Two 7.5 kg battery cartridges slide into a steel case from the front. This wall stops them and parts their bays from the charger. 4,000 a year.

Sizes: back from the front face, x from the centre line, up from the underside.
- Stop face 294 mm back.
- Inner faces: floor 1.2 up, cover 85.3 up, right wall x 215.3. M3 screws enter floor and cover at x ±72 and ±204, 302 back, and the right wall 312 back, 43.25 up.
- It is lowered in past 1.2 mm strips on both walls, 58 to 84.3 up.
- Sockets 36.5 x 16 mm pass through at x 28 and -178, 21.2 up. Their brackets are welded on behind, 32 wide, up to 42.2.
- The divider, welded to the front at x -14 to 0.6, brings half of the 147 N floor load.
- M4 sensor stud: x -30, 58 up.
- Air must pass near the top.
- Charger posts begin 310.9 back.

The wall is a channel of 1.2 mm galvanised steel, 422 mm wide and 84.1 mm high. Its 14 mm flanges turn back, away from the cartridges, and end 308 mm back, short of the charger's posts. It is laser cut and bent, as 4,000 a year don't pay for a die this large.

Floor and cover each get four screws, so the wall ties them together and passes on the divider's 147 / 2 = 74 N. The threads are drawn collars: 1.2 + 1.1 = 2.3 mm holds over four turns of M3, where the bare sheet holds two.

Only the right end has an ear to the case wall. The part goes down 2 mm to the left, past the strip, and then moves right. With an ear at both ends it wouldn't pass between the strips.

The socket windows are 38 x 18 mm, 0.75 mm clear at each side and 1 mm above and below. Four slots, 36.5 x 5 mm, let air through 76 mm up.

CAD program (build123d, mm):

```python
"""Bulkhead. The cartridges' rear stop."""

from build123d import *

WIDTH, DEPTH, HEIGHT = 433, 375, 86.5  # EIA-310 2U bay: 450 x 88.9
SIDE, MID = WIDTH / 2, HEIGHT / 2
T = 1.2
BEND_R = 1.2
CORNER = BEND_R + T
BULKHEAD_SCREW_X, BULKHEAD_SCREW_Y, BULKHEAD_SIDE_Y = (-204, -72, 72, 204), 302, 312
FLANGE, FLANGE_X = 14, 211
M3 = 3
M4 = 4
COLLAR_H = 1.1
STANDOFF_H = 12
BULKHEAD_Y = 294
BAY_X = 103
VENT_W = 5
VENT_Z = 76
PLUG_W = 36.5
PLUG_H = 16
PLUG_X = -75
PLUG_Z = STANDOFF_H + PLUG_H / 2
SENSOR = (-30, 58)
BAY_VENT_X = (PLUG_X - BAY_X, PLUG_X + BAY_X, 145, 187)
UNDER = (Align.CENTER, Align.CENTER, Align.MAX)
BOTH = (-1, 1)
LEFT = (-1, 0, 0)
AFT = (0, 1, 0)


def top(x, y):
    return Pos(x, y, HEIGHT)


def bottom(x, y):
    return Pos(x, y, 0) * Rot(180, 0, 0)


def side(hand, y, z):
    return Pos(hand * SIDE, y, z) * Rot(0, hand * 90, 0)


def rear(x, z, y=DEPTH):
    return Plane((x, y, z), x_dir=LEFT, z_dir=AFT).location


BULKHEAD_TOP, BULKHEAD_FOOT = ([face(x, BULKHEAD_SCREW_Y) for x in BULKHEAD_SCREW_X] for face in (top, bottom))
BULKHEAD_END = [side(1, BULKHEAD_SIDE_Y, MID)]


def across(y):
    """A section plane at y, drawn in (x, z), that extrudes toward the front."""
    return Plane.XZ.offset(-y)


def folded(plane, outside, length):
    """A bent strip, its metal to the left of the line `outside`."""
    with BuildPart() as strip:
        with BuildSketch(plane):
            with BuildLine():
                Polyline(outside)
                offset(amount=T, side=Side.LEFT, kind=Kind.INTERSECTION)
            make_face()
        extrude(amount=length, dir=plane.z_dir)
        for corner in outside[1:-1]:
            for nearest, radius in ((1, BEND_R), (0, CORNER)):
                edges = strip.edges().filter_by(Axis(plane.origin, plane.z_dir))
                fillet(edges.sort_by_distance(plane.from_local_coords(corner))[nearest], radius)
    return strip.part


def holes(places, d, depth=T):
    with Locations(places):
        Cylinder(d / 2, depth, align=UNDER, mode=Mode.SUBTRACT)


def windows(places, width, height):
    with Locations(places):
        Box(width, height, T, align=UNDER, mode=Mode.SUBTRACT)


def collars(places, below=T):
    """Drawn collars, tapped M3, in the sheet that starts `below` under each place."""
    places = [at * Pos(0, 0, -below) for at in places]
    with Locations(places):
        Cylinder((M3 + T) / 2, T + COLLAR_H, align=UNDER)
    holes(places, M3, T + COLLAR_H)


toe, back = BULKHEAD_Y + FLANGE, BULKHEAD_Y + T
with BuildPart() as bulkhead:
    add(folded(Plane.YZ.offset(-FLANGE_X), [(toe, HEIGHT - T), (BULKHEAD_Y, HEIGHT - T), (BULKHEAD_Y, T), (toe, T)], 2 * FLANGE_X))
    end = [(FLANGE_X, BULKHEAD_Y), (SIDE - T, BULKHEAD_Y), (SIDE - T, BULKHEAD_SIDE_Y + FLANGE / 2)]
    ear = folded(Plane.XY.offset(MID - FLANGE), end, 2 * FLANGE)
    add(ear)
    collars(BULKHEAD_TOP + BULKHEAD_FOOT + BULKHEAD_END)
    windows([rear(hand * BAY_X + PLUG_X, T + PLUG_Z, back) for hand in BOTH], PLUG_W + 1.5, PLUG_H + 2)
    with BuildSketch(across(back)):  # vents
        with Locations([(x, VENT_Z) for x in BAY_VENT_X]):
            SlotOverall(PLUG_W, VENT_W)
    extrude(amount=T, mode=Mode.SUBTRACT)
    holes(rear(*SENSOR, back), M4)

result = bulkhead.part
```
